A laboratory bottle pours over a plain, rounded glass rim, and its last drops creep down the neck. A ring round the rim has to stop that. All heights are from the rim plane.

**Requirements**
- Sit on a glass lip 38 mm across with a 1 mm round at its top outer edge. From 1.6 mm below the rim, the lip slopes in at 30° to the axis to a groove 37 mm across. Stay clear of the groove's rounded foot, where the neck widens to its thread: it starts 3 mm below the rim and is 38 mm across again at 4.1 mm.
- Let screw caps pass: stay within 42.3 mm across.
- Under the closed cap, stay below its ceiling, 2 mm up, and outside its seat, 35.8 mm across.
- Break the stream cleanly and let drops run back to the rim.
- Stay on through steam at 121 °C, and resist ethanol and bleach.
- Go on without glue, and be replaceable by hand.
- 200,000 a year.

Water wets polypropylene poorly, and the material stands the steam, so the ring is moulded in PP. The stream leaves from an edge 0.5 mm wide and 41.2 mm across. From there the top slopes inward to a hood that lies on the rim's round, so no gutter holds drops.

The hoop is only 0.7 mm thick, so that it can be stretched on by hand, and 0.05 mm tight a side. Inside, a rounded bead catches under the glass lip by 0.32 mm, a stretch of 1.7%. It is set to press 0.15 mm into the 30° slope, which draws the hood down without play. Below the bead, a taper leads it over the glass.

Hood and bead are undercuts, but the deeper is only 3.2% of the diameter, so the warm ring strips off its core.

In steam PP grows up to 18.95 × 1.5e-4 × 100 = 0.28 mm a side. The ring then goes slack, and little of the catch remains until it cools.

The part in build123d (millimetres):

```python
"""Pouring ring. z = 0 is its underside, 3.1 mm below the rim; BOTTLE_H, SEAT_Z and RING_Z are heights above the bottle's foot."""

from math import radians, tan
from build123d import *

BOTTLE_H = 225
RIM_OUTER_R = 1
SEAT_D, SEAT_H, CATCH_ANGLE = 38, 1.6, 30  # lip that carries the pouring ring, and the slope under it
SEAT_Z, CATCH = BOTTLE_H - SEAT_H, tan(radians(CATCH_ANGLE))
DRAFT = 0.6
RING_Z, RING_H, RING_T, RING_GRIP = 221.9, 4, 0.7, 0.05  # the glass lip stretches the hoop by its grip, a side
BEAD, BEAD_PRELOAD = 0.3, 0.15  # snap bead; it presses on the slope under the lip and draws the ring down
HOOD, HOOD_ANGLE, HOOD_EDGE = 0.6, 60, 0.3  # lies on the rim's outer round, so that drops run back on to the rim
FLARE_D, FLARE_H, FLARE_EDGE = 41.2, 1.2, 0.5  # passes the crests of the cap's thread
LEAN = tan(radians(DRAFT))


def outline(points):
    """Face inside a half section with rounded corners."""
    with BuildSketch() as sketch:
        with BuildLine():
            FilletPolyline([p[:2] for p in points], radius=[p[2] for p in points], close=True)
        make_face()
    return sketch.sketch


r, flare_z = SEAT_D / 2 - RING_GRIP, RING_H - FLARE_H
bead_z = SEAT_Z - RING_Z - (RING_GRIP + BEAD - BEAD_PRELOAD) / CATCH
hood_z = BOTTLE_H - RING_Z - RIM_OUTER_R * (1 - tan(radians(HOOD_ANGLE / 2)))
edge_z = hood_z + HOOD / tan(radians(HOOD_ANGLE))
with BuildPart() as ring:
    with BuildSketch(Plane.XZ):
        add(outline([
            (SEAT_D / 2, 0, 0), (r + RING_T, 0, 0), (r + RING_T + flare_z * LEAN, flare_z, 2),  # hoop
            (FLARE_D / 2, RING_H, 0), (FLARE_D / 2 - FLARE_EDGE, RING_H, 0),  # pouring edge
            (r - HOOD, edge_z + HOOD_EDGE, 0), (r - HOOD, edge_z, 0), (r, hood_z, RIM_OUTER_R),  # hood
            (r, bead_z + BEAD / CATCH, 0.5), (r - BEAD, bead_z, 0.3),  # snap bead over its lead-in
        ]))
    revolve(axis=Axis.Z)

result = ring.part
```
